Between the two decks of a drone's frame, eight upright walls keep the decks from racking sideways. Each also carries the outer end of a battery bay.
- Datum: the bay's axis, midway between the decks, which are 165 mm apart inside and 2 mm thick.
- Each deck has two slots, 18.4 x 2.4 mm, centred 45 mm to each side.
- The bay is a box 61.2 mm wide and 126.2 mm high, with 3 mm corners. It slides in from outside. With two 0.95 kg batteries in it, a 5 g jolt puts at most 93 N on this wall.
- Battery leads pass 48 mm to the right of the axis, 31.5 mm above and below it, in grommets for a 22 mm hole in 2 mm sheet.
- The neighbouring parts leave 131 mm of width, centred on the axis.
- It should be impossible to fit wrongly.
- 160 a year.

A flat plate with tabs needs no screws of its own: the decks trap it. I cut it by laser from 2 mm 7075, which suits both the slots and the grommets. The body is 128 x 165 mm. The 18 mm tabs add 2 mm at top and bottom, so they end flush with the decks' outer faces.

The bay's opening is 61.8 x 126.8 mm, 0.3 mm larger all round. The bay slides through by hand and still rests on the edge. That leaves 19 mm of plate above and below, and about 33 mm at each side.

Leads pass on one side only, but I put the same column of three 22 mm holes on both sides. The plate is then symmetrical and fits either way round. The unused holes save a little mass. Strips of 5 mm stay outside the holes and 6 mm between them and the bay.

CAD program (CadQuery, mm):

```python
"""Bulkhead. Stands between the decks, and carries a bay behind its mouth. Drawn lying flat: y is up, and z runs along the bay's axis. It fits either way round; the packs' leads take two of its holes."""

import cadquery as cq

LOW_Z, ARM_GAP = 445, 125
UP_Z = LOW_Z + ARM_GAP
SEAM = 0.3
WINDOW_R = 3
POCKET_W, POCKET_H, POCKET_Z, BAY_WALL = 58, 60, 31.5, 1.6  # room for a pack that is 2 over size, or swollen
BAY_W, BAY_H = POCKET_W + 2 * BAY_WALL, 2 * POCKET_Z + POCKET_H + 2 * BAY_WALL
SOCKET_Y = 48
DECK_T = 2
CAP_H = 20
FLOOR_Z, CEILING_Z = LOW_Z - CAP_H, UP_Z + CAP_H
FRAME_H = CEILING_Z - FLOOR_Z
TAB_L = 18
BULKHEAD_W = 128
BULKHEAD_TAB_Y = 45
RISER_D = 22


def bay_section(grow=0):
    return cq.Sketch().rect(BAY_W + 2 * grow, BAY_H + 2 * grow).vertices().fillet(WINDOW_R + grow).reset()


bulkhead = (
    cq.Workplane("XY")
    .rect(BULKHEAD_W, FRAME_H)
    .extrude(DECK_T)
    .edges("|Z")
    .fillet(3)
)
tabs = (
    cq.Workplane("XY")
    .pushPoints([(-BULKHEAD_TAB_Y, 0), (BULKHEAD_TAB_Y, 0)])
    .rect(TAB_L, FRAME_H + 2 * DECK_T)
    .extrude(DECK_T)
)
window = cq.Workplane("XY").placeSketch(bay_section(SEAM)).extrude(DECK_T)
risers = (
    cq.Workplane("XY")
    .rarray(2 * SOCKET_Y, POCKET_Z, 2, 3)
    .circle(RISER_D / 2)
    .extrude(DECK_T)
)

result = bulkhead.union(tabs).cut(window).cut(risers)
```
